- Job: hold the inner ring of a rod-end bearing at the right distance from the boss that carries its pin, on a robot's levelling linkage.
- Pin: 20 mm across, passing through.
- Distance from the boss face to the inner ring: 7 mm.
- Inner ring's face: 20 to 24 mm across.
- The rod's eye surrounds this place with a bore of 28 mm, and swings and tilts slightly about the pin.
- An M8 screw of class 12.9 clamps boss, this part and inner ring together.
- Splash water can reach it.
- 1,200 a year.

This is a plain ring, 7 mm long, turned from C45 tube and zinc-plated against splashes.

Its bore of 20.1 slips over the pin. Outside it is 27, which covers the whole face of the inner ring and still leaves 0.5 mm to the eye's bore, so the eye can swing without rubbing.

Steel is needed for the clamping. At the screw's full proof load, 36.6 mm² × 970 MPa = 35.5 kN, the contact with the inner ring covers about 135 mm² and sees 260 MPa. C45 bears that. The length is the one size that counts, as it sets the gap between eye and boss.

The part in OpenSCAD (millimetres):

```openscad
// Eye spacer.

$fn = 96;

EYE_W = 28;
EYE_GAP = 1;
EYE_BEARING_WIDTH = 16;  // GE20-UK-2RS
EYE_SPACER_BORE = 20.1;
EYE_SPACER_D = 27;

EYE_SPACER_L = EYE_GAP + (EYE_W - EYE_BEARING_WIDTH) / 2;

eps = 0.01;


module ring(r0, r1, z0, z1) {
    translate([0, 0, z0])
        difference() {
            cylinder(r = r1, h = z1 - z0);
            translate([0, 0, -eps])
                cylinder(r = r0, h = z1 - z0 + 2 * eps);
        }
}


// Lies in the eye's lip, between the boss and the bearing.
module eye_spacer() {
    ring(EYE_SPACER_BORE / 2, EYE_SPACER_D / 2, 0, EYE_SPACER_L);
}


eye_spacer();
```
